Spanning a glass-engraving machine, this beam guides a 56 kg carriage that is driven with 1.0 kN along it; 60 are needed a year. Positions are from its middle, front face and underside. Two uprights carry it, with M8 screws at 770 and 975 mm to each side, 45 and 155 mm back, and a 10 mm dowel in each at 975 mm, 75 mm back. Two size 20 guide rails, 1700 mm long, lie on the front at heights of 40 and 180 mm. A toothed rack 1340 mm long lies on top at 220 mm, its screws 120 mm back and its middle 84 mm to the left. A 13 kg laser hangs behind, starting 215 mm back, on a shelf with M6 screws at 250, 430 and 610 mm to the right, at heights of 40 and 180 mm. Three arms for a cable tray are also fixed behind, with M6 screws at 698 and 328 mm to the left and 72 mm to the right, at heights of 130 and 180 mm. On top, 45 mm back, stand the carriage's two end stops, with M6 screws at 893 and 908 mm to the left and 725 and 740 mm to the right, and its two limit sensors, with M3 screws at 771.5 and 790.5 mm to the left and 603.5 and 622.5 mm to the right. Both ends, 1000 mm to each side, take plates fixed with four M8 screws, 13 mm in from the beam's faces. The carriage may bend the beam by 0.05 mm at most.

Rails and rack set the height at 220 mm, and I make the beam 200 mm deep, clear of the laser. An extruded 6063-T6 section puts metal only where it works: 12 mm in front and below for rail and upright threads, 10 mm on top for the rack, 6 mm behind, and a cross of 5 mm ribs. It weighs about 59 kg over its 2000 mm.

The section has about 7 × 10⁷ mm⁴, so the carriage bends it 550 × 1540³ / (48 × 70 000 × 7 × 10⁷) = 0.009 mm. Thickened corners hold the M8 threads for the end plates.

An extruded face isn't true enough for guides. The underside and the seats are therefore milled, leaving 3 mm lands against which rails and rack are pushed. One dowel hole is round and the other is a slot along the beam, which absorbs error in the uprights' spacing. The beam is anodised.

The model, in CadQuery:

```python
"""Beam. Its underside and the seats of rails and rack are milled. Heights are above the floor: the underside is at z = 1020."""

import math
from itertools import product as crossed
import cadquery as cq

SLIP = 0.02


def mid(span):
    return (span[0] + span[1]) / 2


def row(centre, pitch, count):
    return tuple(centre + pitch * (k - (count - 1) / 2) for k in range(count))


CARRIAGE_AT = 260
X_RANGE = (-954, 266)
GUIDE_WIDTH = 20  # ISO 12090 size 20
RAIL_PITCH = 60
MODULE = 1.5
TOOTH_PITCH = MODULE * math.pi
RACK_BACK = 8
RACK_HOLES = 125
SHOULDER = 3  # the datum edge beside each long rail and rack
BUFFER_NOSE = 14
BUFFER_STROKE = 20
BUFFER_CAP = 12
BUFFER_LONG = BUFFER_NOSE + BUFFER_STROKE + BUFFER_CAP
SENSOR_LEAD = 50
SENSOR_X = BUFFER_LONG + SENSOR_LEAD
BEAM_X, BEAM_Y, BEAM_Z = 1000, (0, 200), (1020, 1240)
BEAM_WALLS, BEAM_RIB, BEAM_GUSSET, BEAM_PORT = (12, 6, 12, 10), 5, 18, 13  # front, rear, floor, top
X_RAIL_Z, X_RAIL_LONG, X_RACK_Y, X_RACK_LONG, X_STOP_Y = (1060, 1200), 1700, 120, 1340, 45
X_RACK_X, X_RACK_LAND = CARRIAGE_AT - 73 * TOOTH_PITCH, (X_RACK_Y - RACK_BACK - 12, X_RACK_Y - RACK_BACK)
X_RAIL_LAND = (X_RAIL_Z[0] + GUIDE_WIDTH / 2, X_RAIL_Z[1] - GUIDE_WIDTH / 2)
END_PLATE = 10
LASER_X = (220, 640)
TRAY_ARMS = (-680, -310, 90)
BEAM_DOWEL = (975, 75)
DOWEL_D = 10
DOWEL_SLOT = 16
CARRIAGE_X = 137
DRILL = 15  # through any wall and into the void behind it

# Hole centres, in the plane of the wall they go through
BEAM_SCREWS = list(crossed((-975, -770, 770, 975), (45, 155)))
END_SCREWS = list(crossed((BEAM_Y[0] + BEAM_PORT, BEAM_Y[1] - BEAM_PORT), (BEAM_Z[0] + BEAM_PORT, BEAM_Z[1] - BEAM_PORT)))
SHELF_SCREWS = list(crossed(row(mid(LASER_X), 180, 3), X_RAIL_Z))
ARM_SCREWS = [(x - 18, z) for x in TRAY_ARMS for z in (1150, 1200)]
X_STOP_PLACES = (
    (CARRIAGE_AT - CARRIAGE_X + X_RANGE[0] - BUFFER_LONG, 1),
    (CARRIAGE_AT + CARRIAGE_X + X_RANGE[1] + BUFFER_LONG, -1),
)
X_STOP_SCREWS = [(x + way * s, X_STOP_Y) for x, way in X_STOP_PLACES for s in (-16, -31)]
SENSOR_SCREWS = [(x + way * s, X_STOP_Y) for x, way in X_STOP_PLACES for s in (SENSOR_X - 9.5, SENSOR_X + 9.5)]
X_RAIL_SCREWS = list(crossed(row(0, RAIL_PITCH, int((X_RAIL_LONG - 16) // RAIL_PITCH) + 1), X_RAIL_Z))
X_RACK_SCREWS = [(x, X_RACK_Y) for x in row(X_RACK_X, RACK_HOLES, int((X_RACK_LONG - 40) // RACK_HOLES) + 1)]


def tapped_hole(d, pitch, length, x):
    """Thread two pitches past the screw's tip, the core two pitches more, and the drill's point."""
    core, depth = round(d - pitch, 1), length + 4 * pitch
    thread = length + 2 * pitch
    point = core / 2 / math.tan(math.radians(59))
    return (
        cq.Workplane("XY")
        .polyline([
            (x, 0),
            (x, d / 2),
            (x - thread, d / 2),
            (x - thread, core / 2),
            (x - depth, core / 2),
            (x - depth - point, 0),
        ])
        .close()
        .revolve(360, (0, 0, 0), (1, 0, 0))
    )


def beam_voids():
    front, rear, floor, top = BEAM_WALLS
    for (y, a), (z, b) in crossed(((BEAM_Y[0] + front, 1), (BEAM_Y[1] - rear, -1)), ((BEAM_Z[0] + floor, 1), (BEAM_Z[1] - top, -1))):
        rib_y, rib_z = mid(BEAM_Y) - a * BEAM_RIB / 2, mid(BEAM_Z) - b * BEAM_RIB / 2
        yield [(y + a * BEAM_GUSSET, z), (rib_y, z), (rib_y, rib_z), (y, rib_z), (y, z + b * BEAM_GUSSET)]


def beam_profile():
    section = (
        cq.Workplane("YZ")
        .polyline([
            (BEAM_Y[0], BEAM_Z[0]),
            (BEAM_Y[1], BEAM_Z[0]),
            (BEAM_Y[1], BEAM_Z[1]),
            (X_RACK_LAND[1], BEAM_Z[1]),
            (X_RACK_LAND[1], BEAM_Z[1] + SHOULDER),
            (X_RACK_LAND[0], BEAM_Z[1] + SHOULDER),
            (X_RACK_LAND[0], BEAM_Z[1]),
            (BEAM_Y[0], BEAM_Z[1]),
            (BEAM_Y[0], X_RAIL_LAND[1]),
            (BEAM_Y[0] - SHOULDER, X_RAIL_LAND[1]),
            (BEAM_Y[0] - SHOULDER, X_RAIL_LAND[0]),
            (BEAM_Y[0], X_RAIL_LAND[0]),
        ])
        .close()
    )
    for void in beam_voids():
        section = section.polyline(void).close()
    return section.extrude(BEAM_X, both=True)


front = cq.Workplane("XZ", origin=(0, BEAM_Y[0], 0))
rear = cq.Workplane("XZ", origin=(0, BEAM_Y[1], 0))
floor = cq.Workplane("XY", origin=(0, 0, BEAM_Z[0]))
top = cq.Workplane("XY", origin=(0, 0, BEAM_Z[1]))

part = (
    beam_profile()
    .copyWorkplane(front)
    .pushPoints(X_RAIL_SCREWS).circle(5 / 2).cutBlind(-DRILL)
    .copyWorkplane(top)
    .pushPoints(X_RACK_SCREWS + X_STOP_SCREWS).circle(6 / 2).cutBlind(-DRILL)
    .copyWorkplane(top)
    .pushPoints(SENSOR_SCREWS).circle(3 / 2).cutBlind(-DRILL)
    .copyWorkplane(rear)
    .pushPoints(SHELF_SCREWS + ARM_SCREWS).circle(6 / 2).cutBlind(DRILL)
    .copyWorkplane(floor)
    .pushPoints(BEAM_SCREWS).circle(8 / 2).cutBlind(DRILL)
    .copyWorkplane(floor)
    .pushPoints([BEAM_DOWEL]).circle((DOWEL_D + SLIP) / 2).cutBlind(DRILL)
    .copyWorkplane(floor)
    .pushPoints([(-BEAM_DOWEL[0], BEAM_DOWEL[1])]).slot2D(DOWEL_SLOT, DOWEL_D + SLIP).cutBlind(DRILL)
)

end_hole = tapped_hole(8, 1.25, 25, BEAM_X + END_PLATE)
for y, z in END_SCREWS:
    hole = end_hole.translate((0, y, z))
    part = part.cut(hole).cut(hole.mirror("YZ"))

result = part
```
